Design the rear cover of an oil-filled gear case on a robot's arm. It closes the case and carries one end of a layshaft.

Origin: the main axis in the joint face. Look into the open side, x right, y up; depths count backward. The other half is an 18 mm plate, which can be drilled and tapped to suit.
- Main wheel: radius 117.5, depth 20 to 60. Its 100 mm journal leaves through a 100 x 120 x 10 lip seal at depth 63 to 73.
- Layshaft wheel: centre (129, −22.8), radius 85.1, depth 3 to 17.
- Motor pinion: (182.6, 52.4). The motor's screws in the plate need a radius of 80 there.
- Bearing bush: 54 mm, at (129.8, −22.4), depth 63 to 78. The groove of its O-ring takes 3 mm of that length. It has a 78 mm flange behind and two M6 screws at radius 33, at 112° and 292°. It carries 7 kN.
- A guard: M6 at radius 88, at 75°, 195° and 315°, on faces at depth 81.

Oil plugs are M12 x 1.5. We make 1,000 a year.

I cast it in A356 in sand, joint face down round a core, and mill it from both sides. The weight hangs on an arm, and 1,000 a year doesn't pay for a die.

The outline is a belt round three circles, of radius 138, 106 and 80, about the main axis, the layshaft and the motor. Inside, the main wheel clears the wall by 3 mm. The wall is about 15 mm thick because eleven M6 screws pass through it. Their heads sit in notches 45 mm from the joint. These are milled 11 mm wide, just enough for the 10 mm heads, and leave 3.6 mm of wall towards the oil. Notches 13 mm wide would leave only 2.6 mm, too little in sand, where a core can shift by 1 mm. Two pins locate the cover, since bush and seal must line up with the plate.

The floor is 7 mm thick and is raised where it works. Round the seal it is 13 mm, which gives a full 10 mm seat and a lip. At the bush it is 15 mm. The O-ring's groove leaves 12 mm of that to bear, so 7 kN presses with 7,000 / (54 x 12) = 11 MPa. Three bosses, 11 mm high, carry the guard. The plugs sit in inward bosses at (100, −92) to drain and (110, 90) to fill. The sealing rings under their heads would weep on the raw cast back, so a face 22 mm across is milled round each hole. It is 2 mm deep, to clean up even where the casting lies 1 mm low, and leaves 10 mm of thread.

The model, in CadQuery:

```python
"""Gear cover. The joint face lies at z = -18, as z starts at the far face of the 18 mm plate; depths count from the joint towards -z."""

import math
import cadquery as cq

THREAD_PITCH = {3: 0.5, 4: 0.7, 5: 0.8, 6: 1, 8: 1.25, 10: 1.5, 12: 1.75, 16: 2, 20: 2.5, 24: 3}
TAP_DRILL = {3: 2.5, 4: 3.3, 5: 4.2, 6: 5, 8: 6.8, 10: 8.5, 12: 10.2, 16: 14, 20: 17.5, 24: 21}
CLEARANCE = {3: 3.4, 4: 4.5, 5: 5.5, 6: 6.6, 8: 9, 10: 11, 12: 13.5, 16: 17.5, 24: 30}
PLUG = 12
PLUG_LENGTH = 12


def polar(radius, angle, centre=(0, 0)):
    return centre[0] + radius * math.cos(math.radians(angle)), centre[1] + radius * math.sin(math.radians(angle))


def ring(circle, count, phase=0.5):
    """Evenly spaced spots on a circle of that diameter; phase in pitches."""
    return [polar(circle / 2, 360 * (k + phase) / count) for k in range(count)]


def front(z):
    """A workplane that looks towards +z."""
    return cq.Workplane("XY", origin=(0, 0, z))


def back(z):
    """A workplane that looks towards -z, with y turned over."""
    return cq.Workplane(cq.Plane(origin=(0, 0, z), xDir=(1, 0, 0), normal=(0, 0, -1)))


REAR_SEAL = (100, 120, 10)
PLATE_THICK = 18
COVER_DEPTH = 70
COVER_ROOM = 63
ROLL_MODULES = (1.25, 2.5)
ROLL_TEETH = (13, 135, 12, 93)
LAY_ANGLE, MOTOR_4_R = -10, 190
TAKE_UP = (0.16, 0.23)  # two eccentric bushes set the layshaft so far into the meshes: 0.03 of play at the main wheel, and 0.08 at the motor, which never binds first
LAY_R, LAY_SPAN = ROLL_MODULES[1] * sum(ROLL_TEETH[2:]) / 2 - TAKE_UP[1], ROLL_MODULES[0] * sum(ROLL_TEETH[:2]) / 2 - TAKE_UP[0]
MOTOR_4_ANGLE = LAY_ANGLE + math.degrees(math.acos((MOTOR_4_R**2 + LAY_R**2 - LAY_SPAN**2) / (2 * MOTOR_4_R * LAY_R)))
LAY, MOTOR_4 = polar(LAY_R, LAY_ANGLE), polar(MOTOR_4_R, MOTOR_4_ANGLE)
SPAN_ANGLE = math.degrees(math.atan2(MOTOR_4[1] - LAY[1], MOTOR_4[0] - LAY[0]))
BUSH_D = 54
BUSH_FLANGE = (78, 3)
BUSH_THROW = 0.8
BUSH_ANGLE = (LAY_ANGLE + SPAN_ANGLE) / 2
BUSH = polar(BUSH_THROW, BUSH_ANGLE, LAY)
BUSH_SCREW_R = 33
BUSH_SCREW_ANGLE = BUSH_ANGLE + 90
BUSH_SCREWS = [polar(side * BUSH_SCREW_R, BUSH_SCREW_ANGLE, BUSH) for side in (1, -1)]
CASE_CIRCLES = [((0, 0), 138), (LAY, 106), (MOTOR_4, 80)]
GUARD_SCREWS = ring(176, 3, 0.375)
GUARD_BOSS = 11


def drilled_depth(size, depth):
    return depth + 3 * THREAD_PITCH[size]


def belt(circles, z, inset=0):
    """The outline of a belt round circles (centre, radius) that are listed anticlockwise."""
    pairs = list(zip(circles, circles[1:] + circles[:1]))
    leave = [math.degrees(math.atan2(b[1] - a[1], b[0] - a[0]) - math.acos((r - s) / math.dist(a, b))) for (a, r), (b, s) in pairs]
    outline = front(z).moveTo(*polar(circles[0][1] - inset, leave[-1], circles[0][0]))
    for k, ((a, r), (b, s)) in enumerate(pairs):
        turn = (leave[k] - leave[k - 1]) % 360
        outline = outline.threePointArc(polar(r - inset, leave[k - 1] + turn / 2, a), polar(r - inset, leave[k], a))
        outline = outline.lineTo(*polar(s - inset, leave[k], b))
    return outline.wire().val()


def drafted(*sections):
    """The case outline lofted through sections (depth, inset)."""
    wires = [belt(CASE_CIRCLES, -PLATE_THICK - depth, inset) for depth, inset in sections]
    return cq.Workplane(obj=cq.Solid.makeLoft(wires, True))


COVER_JOINT, COVER_BACK = front(-PLATE_THICK), back(-PLATE_THICK - COVER_DEPTH)
RIM_CIRCLES = CASE_CIRCLES + [((u / 2, v / 2), (r + CASE_CIRCLES[0][1]) / 2) for (u, v), r in CASE_CIRCLES[1:]]  # the last two touch the straight flanks
CASE_ANGLES = [(0, 100), (0, 138), (0, 176), (0, 214), (0, 252), (3, -86), (1, -68), (1, -22), (2, 28), (2, 80), (4, 88)]
CASE_SCREWS = [polar(RIM_CIRCLES[k][1] - 8, angle, RIM_CIRCLES[k][0]) for k, angle in CASE_ANGLES]
CASE_DOWELS = [polar(CASE_CIRCLES[k][1] - 9, angle, CASE_CIRCLES[k][0]) for k, angle in ((0, 195), (1, -45))]
CASE_SEAT, COVER_OIL = 45, [(100, -92), (110, 90)]  # drain, and filler that also vents
BUSH_LENGTH = PLATE_THICK - BUSH_FLANGE[1]
BUSH_FACE = back(-PLATE_THICK - COVER_ROOM - BUSH_LENGTH)


def flipped(spots):
    """The same spots, seen from the other side."""
    return [(u, -v) for u, v in spots]


def gear_cover_outer():
    body = drafted((0, 0), (COVER_DEPTH, 3)).faces("<Z").edges().fillet(13)
    root = back(-PLATE_THICK - COVER_DEPTH + 2)  # the bosses start 2 inside the back
    bush_boss = COVER_ROOM + BUSH_LENGTH - COVER_DEPTH + 2
    return (
        body
        .union(root.pushPoints(flipped([BUSH])).circle(BUSH_FLANGE[0] / 2 + 1).extrude(bush_boss, taper=8))
        .union(root.pushPoints(flipped([BUSH])).slot2D(92, 28, -BUSH_SCREW_ANGLE).extrude(bush_boss, taper=8))
        .union(root.circle(70).extrude(8, taper=8))
        .union(root.pushPoints(GUARD_SCREWS).circle(11).extrude(GUARD_BOSS + 2, taper=6))
    )


def gear_cover_room():
    plug_bosses = front(-PLATE_THICK - COVER_DEPTH + 1).pushPoints(COVER_OIL).circle(13).extrude(PLUG_LENGTH - 1, taper=6)
    return drafted((-4, 16), (COVER_ROOM, 17.5)).cut(plug_bosses)


cover = gear_cover_outer().cut(gear_cover_room())

# layshaft bush and its screws
cover = (
    cover.copyWorkplane(BUSH_FACE)
    .pushPoints(flipped([BUSH]))
    .cskHole(BUSH_D, BUSH_D + 1, 90, BUSH_LENGTH + 1)
    .copyWorkplane(BUSH_FACE)
    .pushPoints(flipped(BUSH_SCREWS))
    .cboreHole(TAP_DRILL[6], 6, 9.5, drilled_depth(6, 9.5))
)

# rear seal
floor = front(-PLATE_THICK - COVER_ROOM)
cover = (
    cover.copyWorkplane(floor)
    .pushPoints([(0, 0)])
    .cskHole(REAR_SEAL[1], REAR_SEAL[1] + 1, 90, REAR_SEAL[2])
    .copyWorkplane(floor)
    .pushPoints([(0, 0)])
    .hole(REAR_SEAL[0] + 4, 20)
)

# case screws and dowels
cover = (
    cover.copyWorkplane(COVER_JOINT)
    .pushPoints(CASE_SCREWS)
    .hole(CLEARANCE[6], CASE_SEAT + 1)
    .copyWorkplane(COVER_JOINT)
    .pushPoints(CASE_DOWELS)
    .hole(6, 8)
)
for (_, angle), spot in zip(CASE_ANGLES, CASE_SCREWS):
    pocket = front(-PLATE_THICK - CASE_SEAT).pushPoints([polar(10, angle, spot)]).slot2D(31, 11, angle).extrude(-40)
    cover = cover.cut(pocket)  # the inner end is round about the screw

# guard screws and oil plugs
cover = (
    cover.copyWorkplane(COVER_BACK.workplane(offset=GUARD_BOSS))
    .pushPoints(GUARD_SCREWS)
    .cboreHole(TAP_DRILL[6], 6, 10, drilled_depth(6, 10))
    .copyWorkplane(COVER_BACK)
    .pushPoints(flipped(COVER_OIL))
    .cboreHole(PLUG, 22, 2, PLUG_LENGTH + 1)  # milled faces for the plugs' sealing rings
)

result = cover
```
